- Keeps dust from falling back out of a robot's bin when the fan stops, and opens by itself when it runs.
- Datum: centre of the inlet's upper opening, in a level face; y rearward; mm.
- Opening: 70 x 5.5, with rounded corners.
- Level face round it: rearward to y 4.2, forward to a wall at y −15, with a radius of 0.8 in the corner, so that it is level to y −14.3; the flap can be fixed only in front of y −11.7. Sideways it may overhang by 1.5.
- Room above: 14.
- Air: 2.7 litres a second from below. No more than 50 Pa may be spent on lifting the flap, and it should then stand about 5 open.
- Dry dust, hair, grit up to 1 mm; 600 runs.
- 100,000 a year.

50 Pa on a 5.5 mm wide opening is only 0.000275 N per millimetre of length, so a hinged plate would have little force to spare, and its joint would clog with hair. A reed of PET film, bent by the air, has no joint.

The film is 0.05 mm thick, with a bending stiffness of about 0.042 N mm. Glued along a strip 2.4 mm wide at its front, it is free over 15.8 mm. With the air's force 11.75 mm from the glue, its free edge lifts by about 5 mm. At twice the thickness it would be eight times as stiff and lift less than 1 mm.

The blank is 71 x 18.2 mm with 2 mm corners. At rest it covers the opening by 0.5 mm at each end and 1.3 mm at the rear. The end overlap is small, so it has to be glued on square.

Such a flat outline is cut from sheet film on a steel-rule die.

The model, in CadQuery:

```python
"""Inlet flap. A reed of film, glued along its front edge only: 50 Pa lift it by 5.

The origin is the centre of the blank's underside, which lies 5.05 in front of the opening's centre.
"""

import cadquery as cq

SLOT_L = 70
SLOT_W = 12

FLAP = (SLOT_L + 1, SLOT_W + 6.2, 2)
FLAP_T = 0.05

length, width, r = FLAP
flap = (
    cq.Workplane("XY")
    .box(length, width, FLAP_T, centered=(True, True, False))
    .edges("|Z")
    .fillet(r)
)

result = flap
```
